Design the plate at the front of a guided air cylinder that carries the customer's tool. Datum: centre of its back face, y toward the port side, z forward to the tool.

- A 6 mm piston rod ends at the centre, and 4 mm guide rods at (8, 8) and (-8, -8). They take an M3 x 10 screw (head 5.5 x 3 mm) and M2.5 x 10 screws (heads 4.5 x 2.5 mm).
- The tool bolts flat to the front with four M3 on a 12 mm circle, on the diagonals.
- M3 bolts with 5.5 mm heads must pass at (-8, 8) and (8, -8).
- Switches 6.2 mm wide slide out forward from T-slots on +x, -x and -y. The slots lie 8.4 to 11.75 mm from the axis, 6.5 mm wide with a 5.2 mm mouth, and 0.6 mm off centre toward the nearer guide rod.

The tool weighs 0.5 kg; stops put up to 450 N through the centre. The body behind is 27.5 mm square. Keep the plate light, as it moves.

Weight here adds to every stop, so the plate is aluminium, 6061-T6, milled from flat bar from both faces and anodised.

It is 27 mm square, just inside the body, and 6 mm thick. That depth holds a 3.2 mm pocket for the M3 head, a 0.8 mm pocket that locates the rod, and 2 mm of metal between. In shear round the head, 450 N / (π × 5.5 × 2) is 13 MPa. The guide rods get the same shallow pockets behind and 2.8 mm pockets in front, so every head lies below the tool face.

The tool's M3 threads go right through. Two plain 5.8 mm holes pass the bolt heads.

The switch slots continue as notches. A milling cutter leaves 1.3 mm corners there, which would catch the switch, so behind their mouths the notches are 0.3 mm larger all round than the slots.

CAD program (CadQuery, mm):

```python
"""Yoke plate."""

import math
import cadquery as cq

PATTERN = 16  # square of the four corner holes
GUIDE_SPOTS = [(PATTERN / 2, PATTERN / 2), (-PATTERN / 2, -PATTERN / 2)]
SCREW_SPOTS = [(-PATTERN / 2, PATTERN / 2), (PATTERN / 2, -PATTERN / 2)]
EDGE = 0.2  # broken edges
LEAD = 0.3  # lead-in of seats and rods
FLANK_R = 14  # the sides curve in toward top and bottom
FLANK_STRAIGHT = 14
CORNER_R = 1
SLOT_MOUTH = 5.2  # T-slot for 8 mm series proximity switches
SLOT_W = 6.5
SLOT_FLOOR = 8.4  # from the axis
SLOT_LIP = 11.75  # underside of the lips, from the axis
SLOT_EDGE_R = 0.5
SLOT_SHIFT = 0.6  # toward the nearer guide rod, away from the access hole
SLOTS = [(0, SLOT_SHIFT), (180, SLOT_SHIFT), (270, -SLOT_SHIFT)]  # direction, shift
YOKE_SIDE = 27
YOKE_T = 6
YOKE_SLOT_R, YOKE_SLOT_ROOM = 1.3, 0.3  # its notches are milled, and so much larger than the slots that a sensor passes their round corners
YOKE_PILOT_L = 0.8  # each rod stands in a shallow pocket
YOKE_PILOT_PLAY = 0.1
TOOL_D, TOOL_CIRCLE, TOOL_HOLES, TOOL_START = 3, 12, 4, 45  # four M3 for the tool, on the diagonals
ACCESS_D = 5.8  # the heads of two M3 bolts pass through here
ROD_SCREW = dict(d=3, length=10, head_d=5.5, head_l=3, key=2.5, hole=3.4, relief=3.2, pocket_d=6, pocket_l=3.2)  # ISO 4762
GUIDE_SCREW = dict(d=2.5, length=10, head_d=4.5, head_l=2.5, key=2, hole=2.7, relief=2.6, pocket_d=5, pocket_l=2.8)  # ISO 4762
ROD_D = 6
GUIDE_D = 4


def outline(side):
    """A square with flat top and bottom, whose sides curve in toward them."""
    x, y = side / 2, FLANK_STRAIGHT / 2
    flat = x - FLANK_R + math.sqrt(FLANK_R**2 - (x - y) ** 2)
    return (
        cq.Workplane("XY")
        .moveTo(-flat, x)
        .lineTo(flat, x)
        .radiusArc((x, y), FLANK_R)
        .lineTo(x, -y)
        .radiusArc((flat, -x), FLANK_R)
        .lineTo(-flat, -x)
        .radiusArc((-x, -y), FLANK_R)
        .lineTo(-x, y)
        .radiusArc((-flat, x), FLANK_R)
        .close()
    )


def slot(side, thickness, radius, room=0):
    """A sensor slot toward +x; room enlarges it all round, behind its mouth."""
    outward = (False, True, False)
    chamber = (
        cq.Workplane("XY")
        .box(SLOT_LIP - SLOT_FLOOR + 2 * room, SLOT_W + 2 * room, thickness, centered=outward)
        .edges("|Z")
        .fillet(radius)
        .translate((SLOT_FLOOR - room, 0, 0))
    )
    outside = cq.Workplane("XY").box(SLOT_W, FLANK_STRAIGHT, thickness, centered=outward).translate((side / 2, 0, 0))
    mouth = (
        cq.Workplane("XY")
        .box(side / 2 - SLOT_FLOOR, SLOT_MOUTH, thickness, centered=outward)
        .translate((SLOT_FLOOR + radius, 0, 0))
        .union(outside)
        .edges("|Z")
        .filter(lambda e: abs(e.Center().x - side / 2) < EDGE and abs(e.Center().y) < SLOT_MOUTH)
        .fillet(SLOT_EDGE_R)
    )
    return mouth.union(chamber)


def seat(d, depth, lead=LEAD):
    """A flat-bottomed bore down from z = 0, with its lead-in."""
    return (
        cq.Workplane("XZ")
        .polyline([(0, 0), (d / 2 + lead, 0), (d / 2, -lead), (d / 2, -depth), (0, -depth)])
        .close()
        .revolve(360, (0, 0), (0, 1))
    )


def plate(side, thickness, slot_radius, slot_room=0):
    """A slice of the section, with broken edges."""
    part = (
        outline(side)
        .extrude(thickness)
        .edges("|Z and (>Y or <Y)")
        .fillet(CORNER_R)
        .faces("<Z or >Z")
        .edges()
        .chamfer(EDGE)
    )
    notch = slot(side, thickness, slot_radius, slot_room)
    for angle, shift in SLOTS:
        part = part.cut(notch.translate((0, shift, 0)).rotate((0, 0, 0), (0, 0, 1), angle))
    return part


yoke = plate(YOKE_SIDE, YOKE_T, YOKE_SLOT_R, YOKE_SLOT_ROOM).faces(">Z").workplane(origin=(0, 0, YOKE_T))
for screw, rod, spots in ((ROD_SCREW, ROD_D, [(0, 0)]), (GUIDE_SCREW, GUIDE_D, GUIDE_SPOTS)):
    yoke = yoke.pushPoints(spots).hole(screw["hole"])
    pocket = seat(screw["pocket_d"], screw["pocket_l"], EDGE)
    pilot = seat(rod + YOKE_PILOT_PLAY, YOKE_PILOT_L).rotate((0, 0, 0), (1, 0, 0), 180)
    for x, y in spots:
        yoke = yoke.cut(pocket.translate((x, y, YOKE_T))).cut(pilot.translate((x, y, 0)))

yoke = (
    yoke.faces(">Z")
    .workplane(origin=(0, 0, YOKE_T))
    .pushPoints(SCREW_SPOTS)
    .cskHole(ACCESS_D, ACCESS_D + 2 * EDGE, 90)
    .faces(">Z")
    .workplane(origin=(0, 0, YOKE_T))
    .polarArray(TOOL_CIRCLE / 2, TOOL_START, 360, TOOL_HOLES)
    .cskHole(TOOL_D, TOOL_D + 2 * EDGE, 90)
)

result = yoke
```
